For the end of a toy robot's left forearm we need the front half of a closed fist. The back half meets it at an upright plane through the forearm's axis. The forearm's two shells close round the wrist. Their end wall is 2.3 mm thick, with an opening that reaches 10.1 mm forward of the plane and narrows on the way from 19.3 to 17.8 mm of width; inside there is room for 28 mm of width. On the outer side, 12 mm from the axis, a trim plate is held by two 2.15 mm pegs, 1.8 mm long. They lie in the joint plane, 3 and 12 mm below the forearm's end. The fist does not move, but must stay on under a pull of 90 N, shared by both halves. 100,000 a year, used indoors by children.

A fist that the forearm traps needs no screw of its own. The half therefore ends in a neck 18 mm wide at the joint, 17.65 mm at its front, and 10 mm deep, with a flange 1.6 mm thick that reaches 2.5 mm further on each side, behind the forearm's end wall. Half of 90 N puts 22.5 N on each edge, about 1.4 mm from its root: 32 N·mm on 4.3 mm³, or 7 MPa.

The part is hollow ABS, with walls of about 1.8 mm against sinking, 1.3 mm round the grip hole, and a hollow neck with 2 mm walls. Solid blocks under the two pins, 3.8 mm thick, would be twice the wall, and the front would sink over them. Each pin therefore stands on a cross of two webs, 0.9 mm thick at the foot, half the wall. One web runs to the walls beside it, and the pin is the end of the cross, 2 mm across: a round pin would need a solid post down to the front, thicker than the wall. The part is moulded front to back. A grip hole of about 8 by 7.5 mm runs the same way and needs no side core, and neither do the finger grooves.

Two pins of about 2 mm stand 2.5 mm past the joint. They are placed diagonally, to locate the back half while it is cemented. The trim plate's pegs lie in the joint, so each half carries half of two 2.3 mm holes.

The model, in build123d:

```python
"""Fist front. Heights count from the elbow, on the forearm's axis: the forearm's end is at z = -87. The joint is y = 0, the front lies toward -y and the outer side toward +x."""

import math
from build123d import *

WALL = 2.4  # from the forearm's end to the flange: its end wall and 0.1 of play
DRAFT = 1.0
ARC = "arc"  # marks the middle point of an arc in an outline
WRIST_Z = -87
FIST_EDGE = [(-11, -87.3), (-14.5, -100), (-9, -103.5), (-6.5, -109.5), (5, -109.5), (9.5, -104), (12, -102), (12, -87.3)]
FIST_HALF = 13
FIST_PINS, FIST_PLATE_Z, FIST_PLATE_PEGS = [(-8.8, -98.5), (7.6, -94.5)], WRIST_Z - 7.5, (-4.5, 4.5)
WRIST_HALF = (9, 10)  # the neck: half its width, and its depth from the joint


def spot(axis, a, b, h):
    """The point at height h along an axis; a and b are the other two coordinates, in the order x, y, z."""
    return Vector(*{"x": (h, a, b), "y": (a, h, b), "z": (a, b, h)}[axis])


def both(half):
    """An outline that is symmetric about a = 0, from its half."""
    other = [(-p[0], *p[1:]) for p in half[::-1] if p[0]]
    nodes = list(half) + other
    straight = lambda k: not nodes[k][0] and len(nodes[k - 1]) < 3 and nodes[k - 1][1] == nodes[k][1]
    return [p for k, p in enumerate(nodes) if not straight(k)]


def rect(a0, a1, b0, b1, r=0):
    return [(a, b, r) if r else (a, b) for a, b in ((a0, b0), (a1, b0), (a1, b1), (a0, b1))]


def polar(r, degrees, at=(0, 0)):
    return at[0] + r * math.cos(math.radians(degrees)), at[1] + r * math.sin(math.radians(degrees))


def slot(p, q, d):
    way = math.degrees(math.atan2(q[1] - p[1], q[0] - p[0]))
    return [(*polar(d / 2, way + turn, end), *mark) for end, start in ((q, -90), (p, 90)) for turn, mark in ((start, ()), (start + 90, (ARC,)), (start + 180, ()))]


def outline(nodes, axis, h, inset=0.0):
    """The edges of a closed sketch, set in by inset. A node is a corner (a, b), a rounded one (a, b, r) or the middle of an arc (a, b, ARC)."""
    n, pts = len(nodes), [complex(*p[:2]) for p in nodes]
    mark = [p[2] if len(p) > 2 else 0 for p in nodes]
    hand = math.copysign(1, sum((pts[k - 1].conjugate() * pts[k]).imag for k in range(n)))
    unit = lambda v: v / abs(v)

    def heading(k, step):
        p, q, r = (pts[(k + i * step) % n] for i in range(3))
        if mark[k] == ARC:
            return unit((pts[(k + 1) % n] - pts[k]) * (pts[k] - pts[k - 1]) / (pts[(k + 1) % n] - pts[k - 1]))
        return step * unit((q - p) * (r - p) / (r - q) if mark[(k + step) % n] == ARC else q - p)

    ways = [(heading(k, -1), heading(k, 1)) for k in range(n)]
    moved = [p + inset * hand * 1j * (u + v) / max(1 + (u.conjugate() * v).real, 0.2) for p, (u, v) in zip(pts, ways)]
    path = []
    for p, m, (u, v) in zip(moved, mark, ways):
        if m and m != ARC:
            turn = math.atan2((v / u).imag, (v / u).real)
            r = max(m - inset * hand * math.copysign(1, turn), 0.3)
            reach = r * math.tan(abs(turn) / 2)
            path += [(p - u * reach, 0), (p + unit(v - u) * (r / math.cos(turn / 2) - r), ARC), (p + v * reach, 0)]
        else:
            path.append((p, m))
    at = lambda k: spot(axis, path[k % len(path)][0].real, path[k % len(path)][0].imag, h)
    return [Edge.make_three_point_arc(at(k), at(k + 1), at(k + 2)) if path[(k + 1) % len(path)][1] else Edge.make_line(at(k), at(k + 1)) for k in range(len(path)) if not path[k][1]]


def ruled(*sketches):
    """A ruled loft whose flat sides are true planes."""
    faces = [Face(Wire(sketches[0])), Face(Wire(sketches[-1]))]
    for low, high in zip(sketches, sketches[1:]):
        for e, f in zip(low, high):
            p, q, r, s = e @ 0, e @ 1, f @ 1, f @ 0
            flat = e.geom_type == GeomType.LINE and abs((q - p).cross(s - p).normalized().dot(r - p)) < 1e-8
            faces.append(Face(Wire.make_polygon([p, q, r, s])) if flat else Face.make_surface_from_curves(e, f))
    return Solid(Shell(faces))


def stack(axis, *levels):
    """A ruled loft through sketches (height, nodes, inset)."""
    return ruled(*(outline(nodes, axis, h, *inset) for h, nodes, *inset in levels))


def prism(nodes, axis, start, end, draft=DRAFT, inset=0.0, bevel=0.0):
    """An extrusion that narrows from start to end by its draft, and may end in a bevel."""
    if not draft and not bevel:
        return Solid.extrude(Face(Wire(outline(nodes, axis, start, inset))), spot(axis, 0, 0, end - start))
    lean = inset + (abs(end - start) - bevel) * math.tan(math.radians(draft))
    top = [(end - math.copysign(bevel, end - start), nodes, lean), (end, nodes, lean + bevel)] if bevel else [(end, nodes, lean)]
    return stack(axis, (start, nodes, inset), *top)


def turned(axis, at, *steps):
    """A revolve through (height, diameter)."""
    ends = [(steps[0][0], 0), *steps, (steps[-1][0], 0)]
    side = (0, 1) if axis == "x" else (1, 0)
    section = Wire.make_polygon([spot(axis, at[0] + side[0] * d / 2, at[1] + side[1] * d / 2, h) for h, d in dict.fromkeys(ends)])
    return Solid.revolve(Face(section), 360, Axis(spot(axis, *at, 0), spot(axis, 0, 0, 1)))


def peg(axis, at, d, tip, root, draft=0.6):
    """A round post or cored hole, d across at its tip and wider at its root."""
    return turned(axis, at, (tip, d), (root, d + 2 * abs(root - tip) * math.tan(math.radians(draft))))


def bore(axis, at, d, start, end):
    return turned(axis, at, (start, d), (end, d))


def one(shape):
    """The main solid of a boolean's result."""
    return max(shape.solids(), key=lambda s: s.volume)


def fused(first, *others):
    return one(first.fuse(*others)) if others else first


def within(shape, other):
    return one(shape.intersect(other))


def pad(*solids):
    add(list(solids))


def pocket(*solids):
    add(list(solids), mode=Mode.SUBTRACT)


def knob(at, side, low, top, d):
    return turned("y", at, (side * low, d + 1.6), (side * (top - 0.6), d), (side * top, d - 1.2))


def heading(frame, *way):
    return [round(v, 5) for v in (frame * Pos(*way)).position - frame.position]


side = -1

half, deep = WRIST_HALF
above, grip = WRIST_Z + WALL, rect(-4, 4, -101.5, -94, 1)
neck = [(0, WRIST_Z - 1), (half, WRIST_Z - 1), (half, above), (half + 2.5, above), (half + 2.5, above + 1.6), (0, above + 1.6)]
cross = both([(0.3, -1.9), (0.3, -0.3), (4, -0.3), (4, 0.3), (0.3, 0.3), (0.3, 1.9)])  # at the pin's tip; its webs are 0.9 thick at the foot, half the wall
crosses = [prism([(x + a, z + b) for a, b in cross], "y", -side * 3, side * 15, -0.6) for x, z in FIST_PINS]
with BuildPart() as piece:
    pad(prism(FIST_EDGE, "y", 0, side * FIST_HALF, 1.5, 0, 2), prism(both(neck), "y", 0, side * deep), knob((-8, -91.5), side, 9, FIST_HALF + 0.6, 4.4))
    pocket(fused(prism(FIST_EDGE, "y", 0, side * (FIST_HALF - 1.8), 1.5, 1.7, 1.2), prism(rect(2 - half, half - 2, WRIST_Z - 4, -78), "y", 0, side * (deep - 2))).cut(prism(grip, "y", -side, side * 15, -1, -1.3), *crosses))
    pocket(*(bore("x", (0, FIST_PLATE_Z + z), 2.3, FIST_EDGE[-1][0] - 2.2, FIST_EDGE[-1][0] + 1) for z in FIST_PLATE_PEGS))
    if side < 0:
        pad(*(within(turned("y", at, (-1, 2.05), (2.1, 1.95), (2.5, 1.4)), webs) for at, webs in zip(FIST_PINS, crosses)))  # no wider than the webs below, so that they leave the mould
    else:
        pocket(*(peg("y", at, 1.95, 9, -0.1) for at in FIST_PINS))
    knuckles = [prism(slot(p, q, 0.9), "y", side * (FIST_HALF - 0.6), side * (FIST_HALF + 1), 0) for p, q in (((-3, -95), (-4, -88)), ((3, -95), (9, -88)), ((3, -100), (11, -104)), ((-3, -100), (-10, -105)), ((0, -100), (0, -111)))]
    pocket(prism(grip, "y", -side * 0.1, side * 15, -1), *knuckles)

result = piece.part
```
